We need the rear half of the case for a pipette's twelve-channel row; the front half meets it on the flat plane through the channels' axes, takes its joints from this part, and must come off with a small screwdriver. With heights from the tip cones' ends, it holds twelve cones at 9 mm pitch (8.5 mm flange from 16.5 to 18.5 mm on a 1 mm O-ring, 7.4 mm barrel, widening to an 8.8 mm head between 36.8 and 48.8 mm), a piston bar 114 × 8 mm moving between 49.5 and 77.3 mm, and two 5.6 mm stem bushes with 7 mm flanges resting at 80 and 120.6 mm, a 6.7 mm spring between them. The handle swivels on it by a socket narrowing from 14 to 13 mm at 94.3 to 95.1 mm and a 10.14 mm bore at 113.3 to 115.8 mm, with stops at 150° either way, and is held on by a 2.5 mm friction ring squeezed to 2 mm on top of the socket, a 1 mm washer and a 1.6 mm clip. An ejector shell slides 6 mm down over the case, its panels 1.3 mm thick and 103 mm wide, against a 16 mm spring that stands round the neck at 80.3 mm; an end cone may take 60 N, it is steamed at 121 °C, and 20,000 are made a year.

The case has to set twelve cone heights and carry an off-centre push into the neck. Glass-filled PP bears the steam and is stiff; a flat parting plane lets ribs, seats and half the neck be moulded in one pull.

- **Cones:** one rib, its underside at 18.5 mm, stops all the flanges. The floor at 15.7 mm squeezes each O-ring by 0.2 mm, which holds the flange up. A 60 N push bears on 6.6 mm² of flange, or 9 MPa. A second rib at 34.5 mm steadies the barrels.
- **Neck:** with both halves closed it is 12.8 mm outside and 7.1 mm inside above its cone. The end load bends it to 60 × 49.5 × 6.4 / 1,193 = 16 MPa. A dog 3 mm wide meets the swivel's stops.
- **Bushes:** their seats are 5.56 mm, so the closed halves pinch them.
- **Joint:** four 1.8 mm tapping screws bite into 1.44 mm holes clear of the bar's path. Two 2 mm pegs at 43 mm line up the halves. They stand 2 mm out of the parting plane and enter the front half's 2.2 mm holes with 0.1 mm of play all round; run inward like the screw holes, they would vanish in this part's bosses and locate nothing.

The part in build123d (millimetres):

```python
"""Back housing."""

from functools import cache
from math import radians, tan
from build123d import *

CUT, KEEP = Mode.SUBTRACT, Mode.INTERSECT
DRAFT = 0.6
CORNER_R, ROOT_R = 0.75, 0.4  # inside corners of the filled mouldings: between walls, and at ribs and steps
CHANNELS, PITCH = 12, 9
CHANNEL_X = [PITCH * (i - (CHANNELS - 1) / 2) for i in range(CHANNELS)]
FLANGE_Z = 16.5
FLANGE_H = 2
BARREL_R = 3.7
CORD = 1
SQUEEZE = 0.2
FLOOR_Z = FLANGE_Z - CORD * (1 - SQUEEZE)  # an O-ring on the floor presses each flange against its rib
HOUSING_Z, NOTCH_Z, RIB_Z = 14, 80.3, 34.5
PANEL_X, PANEL_WALL, PANEL_GAP, FRAME_GAP, HOUSING_WALL = 51.2, 1.3, 0.25, 0.7, 1.5
SCREWS = [(side * x, z) for x, z in ((55.8, 26.2), (49.9, 80.8)) for side in (-1, 1)]
PEGS = [(-56.4, 43), (56.4, 43)]
BUSH_D = 5.6
BUSH_H = 3
BUSH_FLANGE_H = 1
RETURN_Z = 81
GUIDE_TOP = 121.7
SPRING_ROOM_R = 3.55
NECK_R = 7
JOURNAL_R = 6.4
PIVOT_R = 5
LOCK_R = 4.3
ADAPTER_Z, NECK_CONE_H, ADAPTER_TOP, NECK_TOP = 94.3, 1, 115.8, 122.5
FRICTION_CORD, WASHER_T, NECK_CLIP_T = 2.5, 1, 1.6
WASHER_Z = ADAPTER_TOP + FRICTION_CORD * (1 - SQUEEZE)
LOCK_Z = WASHER_Z + WASHER_T
DOG_Z = 107
DOG_H = 6
DOG_W = 3


def turned(*points):
    """A solid of revolution through (radius, height) points."""
    with BuildPart() as solid:
        with BuildSketch(Plane.XZ):
            Polygon(*points, align=None)
        revolve()
    return solid.part


def disc(radius, z0, z1):
    return turned((0, z0), (radius, z0), (radius, z1), (0, z1))


def drafted(sketch, depth, plane=Plane.XY, angle=DRAFT, both=False):
    """A sketch raised from a plane, its walls leaning in by the draft."""
    with BuildPart() as solid:
        for face in sketch.faces():
            with BuildPart() as island:
                extrude(face, depth, dir=(0, 0, 1))
                draft([f for f in island.faces() if abs(f.normal_at().Z) < 0.5], Plane.XY, angle)
        if both:
            mirror(about=Plane.XY)
    return solid.part.moved(plane.location)


def rim_near(solid, radius, z):
    """The circular edge that passes nearest to a (radius, height) point."""
    return solid.edges().filter_by(GeomType.CIRCLE).sort_by_distance((radius, 0, z))[0]


def half_thickness(x, z):
    """The case's faces are crowned, and taper toward the cones."""
    return 8.5 + 0.016 * z - 1.4 * (x / PANEL_X) ** 2


@cache
def crown(inset):
    with BuildPart() as slab:
        for z in (0, 100):
            with BuildSketch(Plane.XY.offset(z)):
                with BuildLine():
                    arcs = [ThreePointArc([(s * x, s * (half_thickness(x, z) - inset)) for x in (64, 0, -64)]) for s in (1, -1)]
                    Line(arcs[0] @ 1, arcs[1] @ 0)
                    Line(arcs[1] @ 1, arcs[0] @ 0)
                make_face()
        loft(ruled=True)
    return slab.part


def symmetric(points, radii):
    """A face from the right half of its outline, with a radius at each inner point."""
    with BuildSketch() as face:
        with BuildLine():
            FilletPolyline(*points, radius=radii)
            mirror(about=Plane.YZ)
            for x, y in (points[0], points[-1]):
                Line((-x, y), (x, y))
        make_face()
    return face.sketch


def panel_outline(gap=0):
    points = [(54, 13), (PANEL_X, 14.3), (PANEL_X, 71.6 + gap), (15.6, 77.1 + gap), (14.4, 97)]
    return symmetric([(x + gap, z) for x, z in points], [3 - gap, 8 + gap, 8 - gap])


@cache
def housing_room():
    inside = symmetric([(56.8, FLOOR_Z), (57.7, 50), (57.1, 83.5), (18, 85.4)], [400, 10])
    with BuildSketch() as rooms:
        add(inside)
        with Locations((0, NOTCH_Z + 8)):  # roof under the neck
            Rectangle(37, 20, mode=CUT)
        with Locations([(x, z + 3) for x, z in SCREWS[2:]]):
            SlotCenterToCenter(6, 4, rotation=90, mode=CUT)
        with Locations([(x + (3 if x > 0 else -3), z) for x, z in SCREWS[:2] + PEGS]):
            SlotCenterToCenter(6, 4, mode=CUT)
    with BuildSketch() as ribs:  # they seat the cones
        with Locations((0, FLANGE_Z + FLANGE_H), (0, RIB_Z)):
            Rectangle(130, 1.6, align=(Align.CENTER, Align.MIN))
    with BuildSketch() as beam:  # beside the piston bar it leads the neck's bending into the wall
        with Locations((0, NOTCH_Z)):
            RectangleRounded(30, 7, 1, align=(Align.CENTER, Align.MAX))
    with BuildPart() as hollow:
        add(drafted(rooms.sketch, 8, Plane.XZ))
        add(crown(PANEL_WALL + PANEL_GAP + HOUSING_WALL), mode=KEEP)
        fillet(hollow.edges().filter_by_position(Axis.Y, -8, -1), CORNER_R)
        add([drafted(ribs.sketch, 8, Plane.XZ, -DRAFT), drafted(beam.sketch, 4, Plane.XZ.offset(4.5), -DRAFT)], mode=CUT)
        fillet(hollow.edges(Select.NEW).filter_by_position(Axis.Y, -8, -1), ROOT_R)
        add([disc(BUSH_D / 2 - 0.02, NOTCH_Z - 3, NECK_TOP),  # the halves pinch the bushes
             disc(SPRING_ROOM_R, RETURN_Z - BUSH_FLANGE_H, GUIDE_TOP - BUSH_H),
             disc(SPRING_ROOM_R, GUIDE_TOP - BUSH_FLANGE_H - 0.1, GUIDE_TOP)])
        with Locations([(x, 0) for x in CHANNEL_X]):
            add([disc(2.95, HOUSING_Z - 0.5, FLANGE_Z), disc(BARREL_R + 0.08, FLANGE_Z + 1, RIB_Z + 3)])
    return hollow.part


def neck():
    lock_top = LOCK_Z + NECK_CLIP_T
    with BuildPart() as post:
        add(turned((0, NOTCH_Z - 1), (NECK_R, NOTCH_Z - 1), (NECK_R, ADAPTER_Z), (JOURNAL_R, ADAPTER_Z + NECK_CONE_H),
                   (JOURNAL_R - 0.11, DOG_Z - 2), (PIVOT_R, DOG_Z), (PIVOT_R, LOCK_Z - 0.2), (LOCK_R, LOCK_Z - 0.2), (LOCK_R, lock_top),
                   (PIVOT_R, lock_top), (PIVOT_R, NECK_TOP - 0.4), (PIVOT_R - 0.4, NECK_TOP), (0, NECK_TOP)))
        fillet(rim_near(post, JOURNAL_R, ADAPTER_Z + NECK_CONE_H), 1)
    return post.part


@cache
def housing_half():
    outline = symmetric([(58.6, HOUSING_Z), (59.6, 50), (59, 85.3), (23.5, 87.1), (17.5, 89.1), (12, 89.1)], [400, 12, 14, 6])
    with BuildPart() as bed:
        add(crown(PANEL_WALL + PANEL_GAP))
        split(bisect_by=Plane((0, 0, NOTCH_Z), z_dir=(0, -tan(radians(DRAFT)), 1)), keep=Keep.BOTTOM)
    with BuildPart() as recess:  # the shell slides in it
        add(drafted(panel_outline(FRAME_GAP), 12, Plane.XZ, -DRAFT))
        add(bed.part, mode=CUT)
        fillet(recess.edges(Select.NEW).filter_by_position(Axis.Y, -9, -1), ROOT_R)
    with BuildPart() as half:
        add(drafted(outline, 12, Plane.XZ))
        add(crown(0), mode=KEEP)
        fillet([e for e in half.edges() if e.bounding_box().max.Y < -5 and e.center().Z > HOUSING_Z + 1], 3.5)
        add(recess.part, mode=CUT)
        on_crown = half.edges().filter_by(lambda e: abs(e.center().Y + half_thickness(e.center().X, e.center().Z)) < 0.05)
        fillet(on_crown.filter_by(lambda e: recess.part.distance_to(e.center()) < 0.01), 0.5)
        add(neck())
        split(bisect_by=Plane.XZ)
        add(housing_room(), mode=CUT)
    return half.part


with BuildPart() as half:
    add(housing_half())
    with Locations(Plane.XZ):
        with Locations(SCREWS):
            add(disc(0.72, 0, 5.5), mode=CUT)
        with Locations(PEGS):
            add(turned((0, -2), (0.7, -2), (1, -1.5), (1, 0), (0, 0)))  # below 0 they stand out of the parting plane
    with BuildSketch(Plane.XY.offset(DOG_Z + DOG_H)):  # dog that meets the swivel's stops
        Circle(JOURNAL_R - 0.2)
        with Locations((0, -JOURNAL_R)):
            Rectangle(DOG_W, 4, mode=KEEP)
    extrude(amount=-DOG_H - 2)

result = half.part
```
